We need a spacer for the track wheels of a small mower. Each wheel turns on two sealed ball bearings on a fixed 19.96 mm axle, held between the flanges of a folded steel beam.

Measured from the wheel's middle, the outer face of the bearing is at 17 mm and the inside of the flange at 50 mm. One spacer fills that gap on each side. The bearing's inner ring is 28.6 mm across on the outside, and only that ring may be touched. An M8 bolt in the axle's end draws the flange in and clamps the stack with about 17 kN. The wheel must still drop into the beam by hand before the bolts are tightened.

Mud and water get everywhere. 4,000 a year.

A plain turned sleeve does this. I make it 32.7 mm long, 0.3 mm short of the gap, so the assembled wheel slips between the flanges and the bolt then closes them on it.

The bore is 20.2 mm, an easy slide over the axle. The outside is 25 mm, which keeps the face 1.8 mm inside the edge of the inner ring and away from the seal. That leaves a 2.4 mm wall and 170 mm² of section; 17 kN on it is 100 MPa, comfortable for S235.

No shoulder or groove is needed, so both ends are simply faced square. Tumbling takes off the burrs that could hold the sleeve off the bearing, and 8 µm of zinc keeps the rust down.

The model, in CadQuery:

```python
"""Axle spacer, along z. Its end on the bearing lies on z = 0, which is 17 mm from the wheel's middle."""

import cadquery as cq

PLATE = 4
BEARING_6204 = (20, 47, 14)
BEARING_GAP = 6
BEARING_END = BEARING_GAP / 2 + BEARING_6204[2]
BEAM_W = 108
BEAM_IN = BEAM_W / 2 - PLATE
STACK_HALF = BEAM_IN - 0.3
SPACER_D = 25
SPACER_BORE = 20.2
bore = SPACER_BORE
outside = SPACER_D
length = STACK_HALF - BEARING_END

result = cq.Workplane("XY").circle(outside / 2).circle(bore / 2).extrude(length)
```
